A strain wave gear's generator sits on a servo's plain 8 mm shaft and is pushed along it in both directions, by up to about 100 N. On the motor side it rests against a spacer. On the other side something must hold it.

Measure from the generator's free face. The shaft's end stands 2.4 mm out of it and has an M3 thread for an M3x8 screw. The face round the shaft is flat. At 9.8 mm there are six slowly turning screw heads in a ring, between 5.2 and 13.8 mm from the axis.

It turns at 5,000 rpm in grease. One per robot makes 300 a year.

The cap has to press on the generator and never on the shaft's end, or the screw would go tight while the generator stays loose. So I give it a recess 8.1 across and 3 deep. The shaft enters 2.4, and 0.6 mm stays free.

Outside it is 13 across. Inside its chamfer, the ring that bears on the generator then has about 60 mm², ample for 100 N and the screw's preload.

Three millimetres of floor over the recess carry the screw head and make the cap 6 long. The M3x8 reaches 4.4 mm into the shaft, about one and a half diameters. The cap itself stays 3.8 mm short of the six screw heads, and its own screw head ends 0.8 mm short of them.

C45, turned and drilled from bar in one clamping, so it runs true at 5,000 rpm; then blackened.

CAD program (CadQuery, mm):

```python
"""Generator cap."""

import cadquery as cq

CLEAR = {3: 3.4, 4: 4.5, 5: 5.5, 6: 6.6, 8: 9, 12: 13.5}
LEAD_IN = 0.5

SMALL_SERVO_SHAFT, SMALL_SERVO_END_SCREW = 8, 3
SPACER_BORE = SMALL_SERVO_SHAFT + 0.1
END_CAP_D, END_CAP_L, END_CAP_RECESS = 13, 6, 3

result = (
    cq.Workplane("XY")
    .circle(END_CAP_D / 2)
    .extrude(END_CAP_L)
    .faces("<Z or >Z")
    .edges()
    .chamfer(LEAD_IN)
    .faces("<Z")
    .workplane(origin=(0, 0, 0))
    .cboreHole(CLEAR[SMALL_SERVO_END_SCREW], SPACER_BORE, END_CAP_RECESS)
)
```
